This link runs above a robot's forearm and keeps the wrist level. Datum: rear pivot, x toward the wrist, y up, mm.

- Pivots 200 apart, parallel, each with two flanged bearings 6 x 13 x 5; flanges 1.1 thick, outside.
- At both ends it works between fork faces 23.2 apart, with about 1 of play each side.
- Tension or compression of 70 N at rest; allow 210 N in hard stops.
- Below it the forearm moves in parallel. At the end of travel its top comes to 10 below the pivot line, and about 3 closer while a hard stop gives, 4 degrees past the limit. It is recessed round the rear pivot: while the stop gives, the recess stays 9.7 from the pivot, and its edge toward the wrist comes to (7.5, -7.1).
- Carries a cover whose roof is 16 above the pivot line, on M3 screws from both sides at (16, 4) and (184, 4). Cables run between link and cover, held by a glued clamp at x 100.
- Indoors. 200 a year.

Space decides this part, not strength. The link is milled from 6061, 19 mm wide, and anodised; with the bearing flanges it measures 21.2 mm and leaves 1 mm on each side in the forks.

Between the eyes it is a flat bar 6 mm deep, hung below the pivot line. Its top is level with the pivots, which leaves the full 16 mm under the cover for cables and a flat seat for their clamp. Its underside clears the forearm by 4 mm at the end of travel, and by about 1 mm while a hard stop gives.

The bar has ample strength: buckling would take about 5.8 kN, against 210 N.

The eyes have a radius of 9.5 mm round bores of 12.99 mm, a press fit for the bearings' outer rings. Beside each eye a raised boss takes the cover's screws. One hole goes right through and is threaded 7.5 mm deep from each side.

The underside runs level, 6 mm below the pivot line, right up to the eye's 9.5 mm radius, with a 6 mm radius in the corner. If it sloped straight from the rear eye to its boss, it would still be 8.1 mm below the pivot line where the edge of the forearm's recess comes up to 7.1 mm, and would hit the forearm by about 0.9 mm while a hard stop gives. Cut level, it leaves about 0.6 mm at the recess's edge and 0.2 mm under the eye. Both ends are alike, so that the link fits either way round.

The model, in FreeCAD:

```python
"""Upper link. Holds the wrist level."""

import math
import FreeCAD as App
import Part
from FreeCAD import Vector


def polar(radius, angle, centre=(0, 0)):
    return centre[0] + radius * math.cos(math.radians(angle)), centre[1] + radius * math.sin(math.radians(angle))


LINK = 200
SEAT = 0.01
LEAD = 0.3
CORE = {2: 1.6, 2.5: 2.05, 3: 2.5, 4: 3.3, 5: 4.2, 8: 6.8}
PIN_SEAT = 13
EYE_R = 9.5
NARROW_HALF = 9.5
FORE_COVER_SCREWS = [(16, 4), (184, 4)]


def arc(centre, radius, start, end):
    """Three points on an arc between two angles, as a run for closed."""
    return [Vector(*polar(radius, angle, centre), 0) for angle in (start, (start + end) / 2, end)]


def closed(runs):
    """A flat face inside arcs joined by straight lines."""
    edges = []
    for run, following in zip(runs, [*runs[1:], runs[0]]):
        edges.append(Part.Arc(*run).toShape())
        if (following[0] - run[-1]).Length > 1e-6:
            edges.append(Part.LineSegment(run[-1], following[0]).toShape())
    return Part.Face(Part.Wire(edges))


def drilled(diameter, depth, x, y, z):
    """A cutter for a hole that goes up from z."""
    return Part.makeCylinder(diameter / 2, depth, Vector(x, y, z))


def reamed(diameter, depth, x, y, z):
    """Cutters for a fitting bore that goes up from z, with a lead-in at each mouth."""
    r = diameter / 2
    return [
        Part.makeCylinder(r, depth, Vector(x, y, z)),
        Part.makeCone(r + LEAD, r, LEAD, Vector(x, y, z)),
        Part.makeCone(r, r + LEAD, LEAD, Vector(x, y, z + depth - LEAD)),
    ]


(near, high), (far, _) = FORE_COVER_SCREWS
# Where the sloping top touches the rear eye and its boss
crown = math.degrees(math.atan2(high - 3, near) + math.acos((EYE_R - 7) / math.dist((0, 0), (near, high - 3))))

# Inside corners of radius 6, between the boss and the bar's top at y = 0, and the eye and its underside at y = -6
boss = (near, high - 3)
boss_rise = 6 - boss[1]
boss_run = math.sqrt((7 + 6) ** 2 - boss_rise ** 2)
boss_angle = math.degrees(math.atan2(boss_rise, boss_run))
eye_run = math.sqrt((EYE_R + 6) ** 2 - 12 ** 2)
eye_angle = 360 - math.degrees(math.atan2(12, eye_run))

# Eyes and bosses join inside the bar, whose level underside clears the forearm's recess while a hard stop gives
rear_end = [
    arc((near + boss_run, 6), 6, 270, 180 + boss_angle),
    arc(boss, 7, boss_angle, crown),
    arc((0, 0), EYE_R, crown, eye_angle),
    arc((eye_run, -12), 6, eye_angle - 180, 90),
]
front_end = [[Vector(LINK - p.x, p.y, 0) for p in reversed(run)] for run in reversed(rear_end)]
side = closed(rear_end + front_end)
side.translate(Vector(0, 0, -NARROW_HALF))
part = side.extrude(Vector(0, 0, 2 * NARROW_HALF))

for x in (0, LINK):
    for cutter in reamed(PIN_SEAT - SEAT, 2 * NARROW_HALF, x, 0, -NARROW_HALF):
        part = part.cut(cutter)
for x, y in FORE_COVER_SCREWS:
    part = part.cut(drilled(CORE[3], 2 * NARROW_HALF, x, y, -NARROW_HALF))
    part = part.cut(drilled(3, 7.5, x, y, NARROW_HALF - 7.5))
    part = part.cut(drilled(3, 7.5, x, y, -NARROW_HALF))

result = part.removeSplitter()
Part.show(result)
```
